A lathe chuck carries its maker's mark on the front face.

- It sits in a round, flat-bottomed pocket, 14 mm across and 1 mm deep, centred 64 mm from the chuck's axis.
- It must stay below the face, where chips and work pass.
- The chuck turns at up to 6,000 rpm in coolant.
- It is never removed, and 2,000 are needed a year.

A round disc is enough for the outline, since the pocket gives it its place. Left blank, though, it would carry no maker's mark. So the mark is laser-engraved in its front, 0.1 mm deep within a 12 mm circle, and nothing stands up towards the chuck's face. The brief gives no artwork, so I draw the mark as three jaws round a bar. If the maker already has a mark, it takes their place within the same circle and depth. I choose C260 brass, which does not rust in coolant and stands out against steel. Laser cutting from sheet needs no die, which suits 2,000 small discs a year.

The disc is 13.6 mm across, so it drops in with 0.2 mm all round for glue. At 0.61 mm thick it leaves 0.39 mm of the pocket's depth, shared between the glue under it and the drop below the face.

It weighs about 0.75 g. At 6,000 rpm and 64 mm that gives 0.00075 x 0.064 x 628² = 19 N, or 0.13 MPa over the glued face. The pocket's wall backs it up in that direction, so it needs no pins or screws.

CAD program (OpenSCAD, mm):

```openscad
// Badge.

$fn = 96;

badge_d = 13.6;
badge_t = 0.61;
mark_h = 0.1;  // the maker's mark, laser-engraved within a 12 mm circle: three jaws round a bar
bar_d = 2;
jaw_at = 4;
jaw_l = 3.6;
jaw_w = 0.8;

eps = 0.01;

module mark() {
    circle(d = bar_d);
    for (a = [0, 120, 240])
        rotate(a)
            translate([jaw_at, 0])
                square([jaw_l, jaw_w], center = true);
}

module badge() {
    difference() {
        cylinder(d = badge_d, h = badge_t);
        translate([0, 0, badge_t - mark_h])
            linear_extrude(mark_h + eps)
                mark();
    }
}

badge();
```
